- Anchors the ends of tendon sheaths that serve a robotic thumb, and aims each tendon at its pulley. One is needed on each face of a flat 4 mm web.
- Datum: the thumb's swing axis, in the web's middle plane; v along the axis. The sheaths come from below; thick frame blocks start 13.5 mm below the axis.
- Front face: tendons at v = -5.7, 1.5 and 16. Back face: v = -1.5, 5.7 and 16.
- Those at v = 16 go to a drum of 5.1 mm pitch radius, the others to rollers of 2.9.
- Sheaths end in ferrules with a 1.62 mm stem, 6 long, and a 2.8 mm shoulder.
- All on the back, and v = 16 on the front, stand on hollow M3 adjusting screws.
- Each sheath pushes with up to 340 N.
- 400 a year.

Front and back need different ways, but none of them coincide except at v = 16, which both share. So one block carries all five and serves on either face, with two ways idle each time. That saves a second program and fixture.

It is milled from 7075 because M3 threads in a 6 mm thickness carry the load. On the web, the block's middle lies 5 mm from the datum plane. The way at v = 16 therefore runs straight to the drum. The others lean 6.3°, 2.1 mm over 19, to meet the rollers' pitch line: the threaded ones one way, the plain ones the other.

Plain ways are 1.7 mm for the stems, with shallow 4 mm spot faces square to each way so that a shoulder sits flat. The block is 8 mm long in the tendons' direction and starts 15 mm below the axis, clear of the frame.

Two M2.5 screws pass through both blocks and the web. With all three back sheaths at 340 N, the screw at v = 10.5 takes about 820 N, ignoring clamping friction.

The part in build123d (millimetres):

```python
"""Thumb guide. Y runs along v, and Z = 0 is the height of the swing axis, with the sheaths coming from below.
X points to the web's front from the block's own middle, which lies 5 mm from the datum plane on either face."""

from build123d import *

CLEAR = {2: 2.2, 2.5: 2.7, 3: 3.4, 4: 4.5, 6: 6.6}
TENDON_D = 0.6
DRUM_ROOT = 9.6
IDLER_ROOT = 4.8
WAY_D = 1.7
SPOT_DEPTH = 0.3
TENSIONER_D = 3
TRACKS = (-5.7, -1.5, 1.5, 5.7)
TURN_SHEAVE_ROOT = 4.8
TRACK_IDLER_D = 5.2
SWING_PULLEY_V = 16
GUIDE_U, GUIDE_V, GUIDE_T, GUIDE_SCREW_V = (-23, -15), (-11.5, 18.5), 6, (-8.8, 10.5)
GUIDE_SEATS, GUIDE_THREADS, GUIDE_SPOT_D = TRACKS[::2], (*TRACKS[1::2], SWING_PULLEY_V), 4
WEB_T = 4
SPOOL_ROOT = 4.9
JOINT_R, SPOOL_R, IDLER_R, TRACK_R, TURN_R = ((d + TENDON_D) / 2 for d in (DRUM_ROOT, SPOOL_ROOT, IDLER_ROOT, TRACK_IDLER_D, TURN_SHEAVE_ROOT))
GUIDE_X = (WEB_T + GUIDE_T) / 2
BOTTOM = (Align.CENTER, Align.CENTER, Align.MIN)
X = Vector(1, 0, 0)


def guide_way(v):
    """Where a way enters the block's lower face, and its aim at the drum or roller.
    Plain ways serve on the web's front and tapped ones on its back; the tapped one at v = 16 serves on both."""
    middle = Vector(0, v, sum(GUIDE_U) / 2)
    aim = (Vector((v in TRACKS) * (GUIDE_X - TRACK_R) * (1 if v in GUIDE_THREADS else -1), v) - middle).normalized()
    return middle + aim * (GUIDE_U[0] - middle.Z) / aim.Z, aim


def hole(at, along, d, depth):
    with Locations(Plane(at, z_dir=along)):
        Cylinder(d / 2, depth, align=BOTTOM, mode=Mode.SUBTRACT)


def through(at, along, d, length):
    hole(Vector(at) - along * length / 2, along, d, length)


def block(xs, ys, zs, mode=Mode.ADD):
    with Locations((sum(xs) / 2, sum(ys) / 2, sum(zs) / 2)):
        Box(*(abs(b - a) for a, b in (xs, ys, zs)), mode=mode)


with BuildPart() as guide:
    block((-GUIDE_T / 2, GUIDE_T / 2), GUIDE_V, GUIDE_U)
    for v in GUIDE_THREADS:
        through(*guide_way(v), TENSIONER_D, 20)
    for v in GUIDE_SEATS:
        through(*guide_way(v), WAY_D, 20)
        through(*guide_way(v), GUIDE_SPOT_D, 2 * SPOT_DEPTH)
    for v in GUIDE_SCREW_V:
        through((0, v, sum(GUIDE_U) / 2), X, CLEAR[2.5], 10)

result = guide.part
```
